A pool robot's front roller is in two halves that can turn at different speeds. This part carries their inner ends.

Datum: the brush axis at the robot's middle plane, in mm.
- Above: a flat deck underside at 57.9, 2.8 thick, with holes for 3.5 mm screws 13.1 and 36.1 behind the axis. The screws come from above.
- Each brush core begins 4.6 from the middle plane, 44 in diameter. Its bore is 10.3 at the mouth and 9.9 at 19 deep.
- The strip between the halves is not brushed, so keep it narrow.
- Speed: 100 rpm, either way.
- Load: a jammed half takes 1.35 N m at a blade radius of 48, so 28 N; half of that comes here, from both sides at once.
- Water with fine sand, no grease.
- 40,000 a year.

Acetal runs in water without grease, so the bearings can be part of the bracket: a spindle on each side, 10 mm at its root and 18 long, in the brush core's bore. At 14 N each the pressure is only about 0.1 MPa.

The body is 8 mm wide, which leaves 0.6 mm to each core in the 9.2 mm between them. It is a 2.5 mm web with a border round it, and a 46 mm disc covers the ends of the cores. The spindles are hollow to keep the walls even in the mould.

Both halves jammed together push with 28 N, 57.9 mm below the deck. That is 1.6 N m, or 70 N of pull on one screw at 23 mm spacing. The screws form their threads in solid blocks 13.5 mm deep.

The mould parts in the middle plane, and one slide forms the screw holes.

CAD program (FreeCAD, mm):

```python
"""Brush support.

x runs across the robot from its middle plane, the front is -y, the floor is z = 0. The brush axis lies at y = -173.1, z = 45.3.
"""

import math
import FreeCAD as App
import Part
from FreeCAD import Vector

WALL = 2.5
DRAFT = 0.7
AXLE_Y, AXLE_Z = 144, 66.5
MODULE = 2
RING_TEETH = 48
PINION_TEETH = 12
GEAR_CENTRES = MODULE * (RING_TEETH - PINION_TEETH) / 2
BRUSH_DIP = 36  # their axis lies this far under the line ahead of the front axle
BRUSH_Y = -AXLE_Y - GEAR_CENTRES * math.cos(math.radians(BRUSH_DIP))
BRUSH_Z = AXLE_Z - GEAR_CENTRES * math.sin(math.radians(BRUSH_DIP))
SPINDLE_D = 10
SUPPORT_W, SUPPORT_R, SUPPORT_SCREWS = 8, 23, (-137, -160)
TUB_T = 2.8
FENDER_Z = 106
SMALL_PILOT = 2.7


def slope(angle):
    return math.tan(math.radians(angle))


def outline(points, x):
    """A closed wire at x through (y, z) or (y, z, corner radius)."""
    corners, runs = [Vector(x, p[0], p[1]) for p in points], []
    for k, p in enumerate(points):
        here, r = corners[k], p[2] if len(p) > 2 else 0
        back = (corners[k - 1] - here).normalize()
        on = (corners[(k + 1) % len(points)] - here).normalize()
        if r:
            half = back.getAngle(on) / 2
            middle = (back + on).normalize()
            runs.append((here + back * (r / math.tan(half)), here + middle * (r / math.sin(half) - r), here + on * (r / math.tan(half))))
        else:
            runs.append((here,))
    edges = []
    for run, after in zip(runs, runs[1:] + runs[:1]):
        if len(run) == 3:
            edges.append(Part.Arc(*run).toShape())
        if (after[0] - run[-1]).Length > 1e-6:
            edges.append(Part.LineSegment(run[-1], after[0]).toShape())
    return Part.Wire(edges)


def inset(points, by):
    """The corners of an outline, moved inward."""
    corners = [Vector(p[0], p[1], 0) for p in points]
    turn = math.copysign(1, sum(a.x * b.y - a.y * b.x for a, b in zip(corners, corners[1:] + corners[:1])))
    moved = []
    for k, p in enumerate(points):
        a = (corners[k] - corners[k - 1]).normalize()
        b = (corners[(k + 1) % len(points)] - corners[k]).normalize()
        at = corners[k] + Vector(-a.y - b.y, a.x + b.x, 0) * (turn * by / (1 + a.dot(b)))
        r = p[2] if len(p) > 2 else 0
        moved.append((at.x, at.y, r and max(r - by * math.copysign(1, turn * a.cross(b).z), 0.3)))
    return moved


def rect(y0, y1, z0, z1):
    return [(y0, z0), (y1, z0), (y1, z1), (y0, z1)]


def along_x(points, x0, x1, draft):
    """The outline drawn from x0 to x1; draft narrows it toward x1. Points are (y, z)."""
    last = inset(points, abs(x1 - x0) * slope(draft))
    return Part.makeLoft([outline(points, x0), outline(last, x1)], True, True)


def cone_x(r0, r1, x0, x1, at):
    """A cone along x with radius r0 at x0 and r1 at x1."""
    return Part.makeCone(r0, r1, x1 - x0, Vector(x0, at[0], at[1]), Vector(1, 0, 0))


def pin_x(d, x0, x1, at, draft):
    """A round of diameter d at x0; draft narrows it toward x1."""
    return cone_x(d / 2, d / 2 - abs(x1 - x0) * slope(draft), x0, x1, at)


def pilot(d, mouth, floor, at):
    """The drafted hole for a thread-forming screw."""
    r, depth = (d + 0.05) / 2, mouth - floor
    return Part.makeCone(r, r - depth * slope(0.55), depth, Vector(at[0], at[1], mouth), Vector(0, 0, -1))


def support_outline():
    top, (near, far) = FENDER_Z - TUB_T, SUPPORT_SCREWS
    return [(BRUSH_Y - 12, BRUSH_Z + 12), (BRUSH_Y + 16, BRUSH_Z - 4), (near + 7, top - 26, 20), (near + 7, top), (far - 7, top), (far - 7, top - 20, 15)]


def make_brush_support():
    top, at, w = FENDER_Z - TUB_T, (BRUSH_Y, BRUSH_Z), SUPPORT_W / 2
    support = along_x(support_outline(), 0, w, DRAFT).fuse(pin_x(2 * SUPPORT_R, 0, w, at, DRAFT)).removeSplitter()

    bosses = [along_x(rect(y - 3.6, y + 3.6, top - 13.5, top + 1), 0, w + 2, DRAFT) for y in SUPPORT_SCREWS]
    # half a turn keeps the seam of the round out of the pocket wall
    hub = pin_x(2 * SUPPORT_R, 0, w + 2, at, DRAFT).rotated(Vector(0, at[0], at[1]), Vector(1, 0, 0), 180)
    pocket = along_x(inset(support_outline(), 2.3), WALL / 2, w + 1, -DRAFT).cut([hub] + bosses)
    support = support.cut(pocket)

    groove = cone_x(SUPPORT_R - 2.3, SUPPORT_R - 2.2, WALL / 2, w + 1, at).cut(cone_x(6.5, 6.4, WALL / 2, w + 1, at))
    support = support.cut(groove)

    spindle = cone_x(SPINDLE_D / 2, SPINDLE_D / 2 - 0.16, w, 21.4, at)
    tip = cone_x(SPINDLE_D / 2 - 0.16, SPINDLE_D / 2 - 0.7, 21.4, 22, at)
    support = support.fuse(spindle.fuse(tip)).removeSplitter()
    support = support.cut(pin_x(5.8, 0, 23, at, -0.5))

    support = support.fuse(support.mirror(Vector(0, 0, 0), Vector(1, 0, 0))).removeSplitter()
    support = support.cut([pilot(SMALL_PILOT, top, top - 11.5, (0, y)) for y in SUPPORT_SCREWS])
    return support.removeSplitter()


result = make_brush_support()
Part.show(result)
```
